The power board on the back of a small walking robot needs protection when the robot falls on its back. Its tether also needs an anchor there.

Origin at the board's middle, on its outer face; x sideways, y up, in mm.

- Board 100 × 34, with four M2.5 threaded posts, 15 tall, at x ±46, y −7 and 12.5.
- Cover the live parts between y −11 and 11.
- Rows of plugs start at y ±11.45 and reach out to x ±41.7; they must come out with the guard in place.
- Stop button: 10 across, at (−23, −1.8), top 16 above the board, travel 2.5. A fingertip must work it; a flat floor must not.
- Fuse: 11 × 4, at (18, −4), changed without dismantling.
- The tether leaves downward at x 0. A pull of 30 N in any direction must stop at the guard.
- Ten a year.

A flat plate on the posts is enough, laser-cut from 2 mm 5052-H32 with no bends. Its outer face is then 17 mm above the board and the button's top 1 mm below it, so a floor cannot press the button. A 14 mm hole lets a fingertip in.

The main band is 22 mm high, just inside both rows of plugs. Only beyond x ±42.5, past the last plug, does it rise to y 16.5 to take in the upper posts. A window of 17 × 8 mm lies over the fuse.

A tongue runs down the middle to y −33, tapering from 24 to 10 mm. At y −29 two notches leave a neck 5 mm wide, where a 2.5 mm cable tie holds the tether and cannot slide. The worst pull is square to the sheet. At the tongue's root, 24 × 2 mm, 30 N × 18 mm gives 34 MPa. Between the posts the plate is weakest beside the 14 mm hole, where 8 mm of metal is left: 15 N × 23 mm gives 65 MPa. Twist adds to that, but yield is at about 190 MPa.

CAD program (FreeCAD, mm):

```python
"""Hub guard. Covers the power stage and stands round the stop button; the upper and lower rows of plugs stay in reach.
x and y are the board's; z = 0 is the guard's inner face, 15 above the board's outer face."""

import math

import FreeCAD as App
import Part
from FreeCAD import Vector

THICK = 2
SLIP_HOLE = 3  # for the M2.5 screws into the posts
PLAY = 0.2  # at each side of the cable tie in its notch
HUB_HOLES = [(s * 46, y) for s in (-1, 1) for y in (-7, 12.5)]
FUSE_AT = (18, -4)
STOP_AT = (-23, -1.8)
GUARD_H, GUARD_X, GUARD_RIM, GUARD_FINGER, GUARD_FUSE = 22, 42.5, 4, 14, (17, 8)
TONGUE_ROOT, TONGUE_TIP, TONGUE_NECK, TONGUE_END, TIE_Y = 24, 10, 5, -33, -29  # the tether is tied to it
TIE_W = 2.5


def window(x, y, w, h, r=2):
    x0, x1, y0, y1 = x - w / 2, x + w / 2, y - h / 2, y + h / 2
    return contour([(x0, y0), (x1, y0), (x1, y1), (x0, y1)], r)


def contour(corners, r=0):
    """A polygon, THICK high; a corner (x, y, radius) has its own radius, the others have r."""
    points = [Vector(c[0], c[1], 0) for c in corners]
    radii = [(*c, r)[2] for c in corners]
    starts, ends, arcs = [], [], []
    for i, (p, radius) in enumerate(zip(points, radii)):
        if not radius:
            starts.append(p)
            ends.append(p)
            arcs.append(None)
            continue
        u = (points[i - 1] - p).normalize()
        v = (points[(i + 1) % len(points)] - p).normalize()
        half_angle = u.getAngle(v) / 2
        setback = radius / math.tan(half_angle)
        start, end = p + u * setback, p + v * setback
        middle = p + (u + v).normalize() * (radius / math.sin(half_angle) - radius)
        starts.append(start)
        ends.append(end)
        arcs.append(Part.Arc(start, middle, end).toShape())

    edges = []
    for i, arc in enumerate(arcs):
        if arc:
            edges.append(arc)
        edges.append(Part.LineSegment(ends[i], starts[(i + 1) % len(starts)]).toShape())
    return Part.Face(Part.Wire(edges)).extrude(Vector(0, 0, THICK))


def both_sides(half):
    """The corners of an outline that is symmetric about x = 0."""
    return [*half, *[(-x, *rest) for x, *rest in reversed(half)]]


def holes(places, d):
    return [Part.makeCylinder(d / 2, THICK, Vector(x, y, 0)) for x, y in places]


(_, low), (x, high) = HUB_HOLES[0], HUB_HOLES[-1]
edge, top, tip, neck, notch = x + GUARD_RIM, GUARD_H / 2, TONGUE_TIP / 2, TONGUE_NECK / 2, TIE_W / 2 + PLAY
guard = contour(both_sides([(tip, TONGUE_END, 2), (tip, TIE_Y - notch, 0.5), (neck, TIE_Y - notch), (neck, TIE_Y + notch), (tip, TIE_Y + notch, 0.5),
                            (TONGUE_ROOT / 2, -top, 3), (edge, low - GUARD_RIM, 3.5), (edge, high + GUARD_RIM, 3.5), (GUARD_X, high + GUARD_RIM, 3),
                            (GUARD_X, top, 1.5)]))
guard = guard.cut([*holes(HUB_HOLES, SLIP_HOLE),
                   *holes([STOP_AT], GUARD_FINGER),
                   window(*FUSE_AT, *GUARD_FUSE)])

result = guard
Part.show(result)
```
